A field sprayer's rear frame has two levels of 50 mm square steel tube. Short posts between them make the two levels work as one deep beam that carries the rear wheels.

Heights are from the ground, sideways positions from the centre line.
- Lower level: one cross beam, top face at 680 mm.
- Upper level: undersides at 790 mm. The tubes there run fore and aft at 175 mm on each side, and across at 560 mm. A post stands at each of these four places.
- Worst load: 6 kN sideways between the levels, when a loaded wheel is also pushed from the side. It reverses as the machine sways.
- Outdoors, with mud and spray chemicals.
- 240 a year.

The post is a short beam held at both ends, pushed sideways. I fill the gap of 110 mm with a length of 50 × 50 × 3 box tube in S355. The bending moment is zero at mid-height and greatest at the ends: 6,000 N × 55 mm = 330 N m. With a section modulus of about 8,000 mm³ that is 41 MPa. The load reverses, so the welded ends see a range of 82 MPa. If I take such a joint to bear a range of 45 MPa two million times, it bears 82 MPa about 330,000 times: enough for a worst load that comes now and then, but not for one at every sway. A 40 × 40 × 2 tube would see a range of about 190 MPa there.

Nothing in the brief says that the worst load is rare, so the post as drawn falls short and must change: to 100 × 50 × 3 box tube, with its long side across the machine. With a section modulus of about 21,000 mm³ its ends see a range of 31 MPa, under the 33 MPa that such a joint bears without end. At 175 mm it then also reaches under the cross tubes that meet the fore-and-aft one.

The tube is as wide as the beams that it meets, so at each end two of its walls stand over theirs. The other two cross the thin face, and load it mostly at its stiff edges, not in its middle. Both ends are square saw cuts, and there are no holes. It is MIG-welded in the frame jig and powder-coated with the frame.

The model, in build123d:

```python
"""Upright: x runs up from the middle of its foot, which stands on the lower beam 680 above the ground."""

from collections import namedtuple
from math import radians, tan
from build123d import *

Section = namedtuple("Section", "w h wall r")  # box tube: w along y, h along z, outer corner radius r
Tube = namedtuple("Tube", "section length start end", defaults=(0, 0))  # along x; its cuts lean by start and end, top forward
BOX_50 = Section(50, 50, 3, 5)
BEAM = BOX_50.w
DECK_Z = 840
LOW_Z = 655
TOP_Z = DECK_Z - BEAM / 2
RIGHT = Vector(1, 0, 0)


def box_section(s):
    with BuildSketch(Plane.YZ) as sketch:
        RectangleRounded(s.w, s.h, s.r)
        RectangleRounded(s.w - 2 * s.wall, s.h - 2 * s.wall, s.r - s.wall, mode=Mode.SUBTRACT)
    return sketch.sketch


def overhang(tube, lean):
    return tube.section.h / 2 * abs(tan(radians(lean)))


UPRIGHT = Tube(BOX_50, TOP_Z - LOW_Z - BEAM)
tube = UPRIGHT

before, after = overhang(tube, tube.start), overhang(tube, tube.end)
with BuildPart() as part:
    extrude(Pos(-before) * box_section(tube.section), before + tube.length + after, dir=RIGHT)
    for x, lean, keep in ((0, tube.start, Keep.TOP), (tube.length, tube.end, Keep.BOTTOM)):
        if lean:
            split(bisect_by=Plane((x, 0, 0), z_dir=(1, 0, -tan(radians(lean)))), keep=keep)

result = part.part
```
